- The fixed centre of a flat outrunner motor that drives a drone's propeller: it carries stator and bearings. Datum: its mounting face, z up.
- Mount: four M3 screws on a 30 mm circle, reaching 6 mm in from below.
- Bearings: two of 8 × 16 × 5 mm. The upper one's top must lie at z 16, where the rotor's shoulder bears on its inner ring; the lower one starts at z 0.5. A spacer of 5.5 mm joins the inner rings.
- Stator: bore 42 mm, 8 mm thick, bonded on from z 7.5; its windings stand 3 mm out of each face. The air gap to the magnets is 0.4 mm.
- Loads: 58 N along the axis, upward or downward; 2.4 N m peak.
- 800 a year; outdoors, light.

Thrust can come from either side, so the bearings sit on both sides of a land of 14 mm bore, 5.5 mm long. Pulled up, the lower outer ring bears on it; pushed down, the upper one does. No clip or cover is needed.

A 0.4 mm air gap wants bearing seats and stator seat on one axis, which is lathe work. The bearing seats are 15.99 mm for a light press, and the stator seat is 41.96 mm for glue. A 45 mm shoulder sets the stator's height. Below it the flange is 50 mm across and only 3.5 mm high, which leaves 1 mm under the windings.

Between a 21 mm hub and the stator's rim, a ring-shaped pocket takes out metal down to a 6 mm floor. That floor gives the M3 screws twice their diameter of thread. Four 7 mm holes between the screws save another 2.5 g. The material is 6061-T6, anodised.

The part in CadQuery (millimetres):

```python
"""Motor base."""

import cadquery as cq

LEAD_IN = 0.4
MOTOR_BOLTS = 10.6
BASE_D, BASE_T, BASE_H, STATOR_SEAT, STATOR_SHOULDER = 50, 3.5, 16, 42, 7.5
BASE_FLOOR, BASE_VENTS_AT, BASE_VENT_D = 6, 15, 7
BEARING = (8, 16, 5)  # 688
BEARING_LOW, BEARING_HIGH = 0.5, 11


def spin(profile):
    """Revolves a profile of (diameter, z) about z."""
    return cq.Workplane("XZ").polyline([(d / 2, z) for d, z in profile]).close().revolve(360, (0, 0, 0), (0, 1, 0))


def make_ring(outside, inside, height):
    return cq.Workplane("XY").circle(outside / 2).circle(inside / 2).extrude(height)


def make_motor_base():
    """The land between the two bearing seats holds the shaft both ways."""
    seat, low, high, c = BEARING[1] - 0.01, BEARING_LOW + BEARING[2], BEARING_HIGH, LEAD_IN
    base = spin([(seat + 2 * c, 0), (BASE_D - 2 * c, 0), (BASE_D, c), (BASE_D, BASE_T), (45, BASE_T), (45, STATOR_SHOULDER), (STATOR_SEAT - 0.04, STATOR_SHOULDER), (STATOR_SEAT - 0.04, BASE_H - c),
                 (STATOR_SEAT - 0.04 - 2 * c, BASE_H), (seat + 2 * c, BASE_H), (seat, BASE_H - c), (seat, high), (BEARING[1] - 2, high), (BEARING[1] - 2, low), (seat, low), (seat, c)])
    pocket = make_ring(STATOR_SEAT - 4, BEARING[1] + 5, BASE_H).translate((0, 0, BASE_FLOOR))
    bolts = cq.Workplane("XY").rarray(2 * MOTOR_BOLTS, 2 * MOTOR_BOLTS, 2, 2).circle(3 / 2).extrude(BASE_FLOOR)
    vents = cq.Workplane("XY").polarArray(BASE_VENTS_AT, 0, 360, 4).circle(BASE_VENT_D / 2).extrude(BASE_H)
    return base.cut(pocket).cut(bolts).cut(vents)


result = make_motor_base()
```
